Every pivot of a lounger's folding backrest turns on a shoulder screw put in from inside, and this part anchors that screw in a wooden member 50 or 58 mm thick without showing on its far face. It is glued into a hole 16.1 mm wide and 43 mm deep, bored from the near face. The screw has a 12 mm shoulder, 60 or 80 mm long, and an M10 thread 16 mm long; measured from the wood's face, its head must stop 35.5 or 55.5 mm out, and the moving member starts 4 mm out and must neither rub on the wood nor wander. The load is 1,200 N acting 19 mm out, or 950 N at 29 mm, in wet conditions. Four go into each lounger: 1,200 a year.

Wood can't hold a screw that is bent and undone, so a metal barrel spreads the load. Brass C360 turns easily and stands the wet; 25 mm bar gives the 24 mm flange.

The barrel is 16 mm across and 42 long, so it ends 8 mm short of the thinner member's far face. A plain 12.1 mm bore takes the shoulder to 24.5 mm below the wood's face and ends in a step. Drawn tight on that step, either screw puts its head where it is wanted: 60 - 24.5 = 35.5 mm, and 80 - 24.5 = 55.5. The bore takes the bending, so the thread beyond it only pulls. That thread has 17.5 mm of length for the screw's 16.

The flange is 2.7 mm thick and serves as the spacer: it leaves 1.3 mm of play before the moving member. Small chamfers lead the barrel into its hole and the screw into the bore.

The model, in CadQuery:

```python
"""Pivot socket. Its flange lies on the wood at z = 0. The screw's shoulder is borne by the plain bore, and seats on the step."""

import cadquery as cq

THREAD_D = 10
SOCKET_D = 16
SOCKET_L = 42
SOCKET_BORE = 12.1
SOCKET_SEAT = 24.5
FLANGE_D = 24
FLANGE_T = 2.7
CHAMFER = 0.5

flange = cq.Workplane("XY").circle(FLANGE_D / 2).extrude(FLANGE_T)

socket = (
    cq.Workplane("XY")
    .circle(SOCKET_D / 2)
    .extrude(-SOCKET_L)
    .union(flange)
    .faces("<Z")
    .edges()
    .chamfer(CHAMFER)
    .faces(">Z")
    .workplane(origin=(0, 0, 0))
    .cboreHole(THREAD_D, SOCKET_BORE, FLANGE_T + SOCKET_SEAT)
    .faces(">Z")
    .edges(cq.selectors.RadiusNthSelector(0))
    .chamfer(CHAMFER)
)

result = socket
```
